Needed: 100,000 pinions a year for the fast end of a servo's gear train, running greased at up to 3,800 rpm on a fixed 2.01 mm pin. Measured up from the pinion's lower end, a steel wheel 1 mm thick is to be fixed to it from 0 to 1, and it drives a wheel of 44 teeth (module 0.3, 20°, shift −0.4, 8.25 mm centres, ratio 4) from 1.45 to 2.95 with 32 N at stall. Pinion and wheel run on the flange of a brass bush below them, 7 mm across. Another gear on the same pin rests on its top end at 3.4; from that height up an output wheel 16.9 mm across turns 10.4 mm away, and the pinion can rise by 0.25.

The ratio gives 11 teeth. With a shift of +0.4 the root circle is 2.79 mm, so the 2.03 running bore leaves a rim of only 0.38. At 32 N I accept that in hardened 42CrMo4, turned, reamed and hobbed.

Over the lowest 1 mm the teeth are turned down to 3.7 mm. They press into a matching toothed hole in the wheel, just 0.01 tight so the thin rim doesn't close on the pin, and the step above them is the wheel's shoulder. So light a press needn't keep the wheel from slipping down: the bush under it does.

At the top the tips are 4.14 mm across, and the output wheel comes within 1.96 of the axis. If the pinion rose, they would clash. A cone 0.45 long, down to 2.9 mm, keeps them apart and starts just where the driven wheel's face ends. The bore's chamfers are 0.15, which leaves an end face for the gear above.

CAD program (build123d, mm):

```python
"""First pinion. Its long nose keeps the teeth clear of the output wheel's tips."""

import math
from build123d import *

BOTTOM_H = 5
MIDDLE_H = 17.9
LEAD_IN = 0.3
STAGES = [(0.3, 10, 45, 1), (0.3, 11, 44, 1.5), (0.3, 11, 44, 2.2), (0.4, 11, 41, 4)]
MODULE, PINION_TEETH, WHEEL_TEETH, FACE = zip(*STAGES)
PRESSURE_ANGLE, SHIFT = 20, 0.4  # pinions are shifted out, wheels in
PINION_THINNED = 0.015
GEAR_BORE = 2.03
STUB_D = {1: 3.7, 2: 3.7, 3: 4.9}  # each pinion's turned-down teeth, by its stage
NOSE = {1: (2.9, 0.45), 2: (3.8, 0.15), 3: (5.1, 0.2)}  # diameter and length of the cone that leads each pinion into mesh
BORE_LEAD = {1: 0.15, 3: LEAD_IN}  # the first pinion's rim has room for no more
HAT_ROOF = 1.6
FLANGE_T = 0.3
FLANGE_SUNK = 0.1
DECK_T = 1.5
BUSH_D = 6
PIN_BORE = 2.02
DECK_BUSH = (BUSH_D, DECK_T - FLANGE_SUNK + FLANGE_T, PIN_BORE)
DECK_SEAT = 1.7
DECK_Z = BOTTOM_H + MIDDLE_H - DECK_SEAT
FLOAT, GAP, END_PLAY = 0.05, 0.2, 0.25  # over each lower thrust face; between pieces that pass; of each axle between deck and cover
PASSING = END_PLAY + GAP
WHEEL_1_Z = DECK_Z + DECK_BUSH[1] + FLOAT
WHEEL_2_Z = WHEEL_1_Z + FACE[0] + PASSING
OUTPUT_Z = WHEEL_2_Z + FACE[1] + PASSING
PINION_3_Z = OUTPUT_Z + FLOAT
WHEEL_3_Z = PINION_3_Z + FACE[3] + PASSING
TRAIN_TOP = WHEEL_3_Z + FACE[2]
HAT_TOP = OUTPUT_Z + FACE[3]
PINION_2_Z = HAT_TOP - HAT_ROOF - GAP  # lower thrust face of the second pinion, which is another part


def discs(d, z, places=((0, 0),)):
    """Circles at height z."""
    with BuildSketch(Plane.XY.offset(z)) as outline:
        with Locations(*places):
            Circle(d / 2)
    return outline.sketch


def half_section(*points):
    """The (radius, z) outline of a round piece."""
    with BuildSketch(Plane.XZ) as outline:
        with BuildLine():
            Polyline(*points, close=True)
        make_face()
    return outline.sketch


def polar(radius, angle):
    return radius * math.cos(angle), radius * math.sin(angle)


def tip_d(module, teeth, shift):
    return module * (teeth + 2 + 2 * shift)


def root_d(module, teeth, shift):
    return module * (teeth - 2.5 + 2 * shift)


def toothed(module, teeth, shift, z=0, thinned=PINION_THINNED, inner=None, outer=None, root_r=0):
    """An involute outline with a tooth on +X, between the diameters inner and outer; root_r rounds its roots."""
    alpha = math.radians(PRESSURE_ANGLE)
    base = module * teeth / 2 * math.cos(alpha)
    low, high = (inner or root_d(module, teeth, shift)) / 2, (outer or tip_d(module, teeth, shift)) / 2
    start, pitch = max(low + root_r, base), 2 * math.pi / teeth

    def half(r):
        roll = math.acos(base / max(r, base))
        return (math.pi / 2 + 2 * shift * math.tan(alpha) - thinned / module) / teeth + math.tan(alpha) - alpha - math.tan(roll) + roll

    edges = []
    for k in range(teeth):
        for side in (-1, 1):
            flank = [polar(r, k * pitch + side * half(r)) for r in (start, (start + high) / 2, high)]
            edges.append(Edge.make_three_point_arc(*flank))
            if low < start:
                edges.append(Edge.make_line(polar(low, k * pitch + side * half(low)), flank[0]))
        edges.append(Edge.make_three_point_arc(*(polar(high, k * pitch + s * half(high)) for s in (-1, 0, 1))))
        edges.append(Edge.make_three_point_arc(*(polar(low, k * pitch + a) for a in (half(low), pitch / 2, pitch - half(low)))))
    with BuildSketch(Plane.XY.offset(z)) as outline:
        make_face(edges)
        if root_r:
            fillet([v for v in outline.vertices() if math.hypot(v.X, v.Y) < low + 0.01], root_r)
    return outline.sketch


def mouth(d, lead, z, way):
    """The section of a hole's 45 degree lead-in in the face at z; way is +1 where the hole goes up from there."""
    return half_section((0, z), (d / 2 + lead, z), (d / 2, z + way * lead), (0, z + way * lead))


PINION_L = {1: OUTPUT_Z - WHEEL_1_Z, 2: TRAIN_TOP - FLOAT - PINION_2_Z, 3: TRAIN_TOP - PINION_3_Z}
STUB_L = {1: FACE[0], 2: HAT_TOP - PINION_2_Z, 3: FACE[2]}


def pinion(stage):
    """Origin: the end of its stub, where the teeth are turned down to enter the wheel."""
    outside, length, (nose_d, nose_l) = tip_d(MODULE[stage], PINION_TEETH[stage], SHIFT), PINION_L[stage], NOSE[stage]
    with BuildPart() as gear:
        extrude(toothed(MODULE[stage], PINION_TEETH[stage], SHIFT), length)
        revolve(half_section((STUB_D[stage] / 2 - GAP / 2, 0), (outside, 0), (outside, STUB_L[stage]),
                             (STUB_D[stage] / 2, STUB_L[stage]), (STUB_D[stage] / 2, GAP)), Axis.Z, mode=Mode.SUBTRACT)
        revolve(half_section((nose_d / 2, length), (outside - nose_d / 2, length), (outside - nose_d / 2, length - 2 * nose_l)), Axis.Z, mode=Mode.SUBTRACT)
    return gear.part


stage = 1

with BuildPart() as gear:
    add(pinion(stage))
    extrude(discs(GEAR_BORE, 0), PINION_L[stage], mode=Mode.SUBTRACT)
    for z, way in ((0, 1), (PINION_L[stage], -1)):
        revolve(mouth(GEAR_BORE, BORE_LEAD[stage], z, way), Axis.Z, mode=Mode.SUBTRACT)

result = gear.part
```
